Two screw jacks on one side of a lifting robot must turn in step. One reducer, between them, drives both through this shaft.

Measure from the point midway between the jacks. Their input shafts end at ±180 mm, on the same line. Each is joined by a jaw coupling with a 16 mm keyed bore; a hub is 22 mm long, and there must be 14 mm between the shaft ends. The reducer has a keyed hollow shaft of 16 mm, from +28 to +87, and no other bearing carries yours. All keys are 5 x 5 x 20.

The reducer delivers 13.6 N m, with 26 at peak, at 480 rpm in both directions. The reducer is slid on from one end, after the keys are in. Annual need: 300.

The couplings' 14 mm gaps set the ends at ±166 mm, so the shaft is 332 mm long. Everything it carries has a 16 mm bore, and the reducer must pass along it. It is therefore one plain diameter, 15.96 mm, turned from C45 with 0.5 mm chamfers.

If the whole 26 N m peak went to one jack, the shear stress at a keyway, counted as a 13 mm shaft, would be 16 x 26 000 / (π x 13³) = 60 MPa. Twist between reducer and far jack is under 0.2° at that jack's half of the rated torque, which a screw jack does not notice.

Three keyways, 20 x 5 mm and 3 deep, have their middles 12 mm from each end and at +57.5, the middle of the reducer. All three are in one line along the shaft. The reducer's own keyway can then slide over the end key on its way to the middle one; turned against each other, they would block it.

CAD program (build123d, mm):

```python
"""Line shaft."""

from build123d import *

FIT = 0.04
JACK_X = 260
JACK_STUB = 80
SHAFT_D = 16
KEY_W = 5
KEY_L = 20
KEY_DEEP = 3
KEY_BACK = 12
COUPLING_GAP = 14
SHAFT_HALF = JACK_X - JACK_STUB - COUPLING_GAP
REDUCER_X = 30
REDUCER_L = 55
KEYS_X = [side * (SHAFT_HALF - KEY_BACK) for side in (-1, 1)] + [REDUCER_X + REDUCER_L / 2]
Y = Vector(0, 1, 0)
Z = Vector(0, 0, 1)
CUT = Mode.SUBTRACT
ON_END = (Align.CENTER, Align.CENTER, Align.MIN)


def disc(d, z0, z1, at=(0, 0), mode=Mode.ADD):
    with Locations((*at, z0)):
        Cylinder(d / 2, z1 - z0, align=ON_END, mode=mode)


with BuildPart() as shaft:
    disc(SHAFT_D - FIT, -SHAFT_HALF, SHAFT_HALF)
    chamfer(shaft.edges().filter_by(GeomType.CIRCLE), 0.5)
    with BuildSketch(Plane((0, SHAFT_D / 2 - KEY_DEEP, 0), x_dir=Z, z_dir=Y)):
        with Locations(*[(x, 0) for x in KEYS_X]):
            SlotOverall(KEY_L, KEY_W)
    extrude(amount=KEY_W, mode=CUT)

result = shaft.part
```
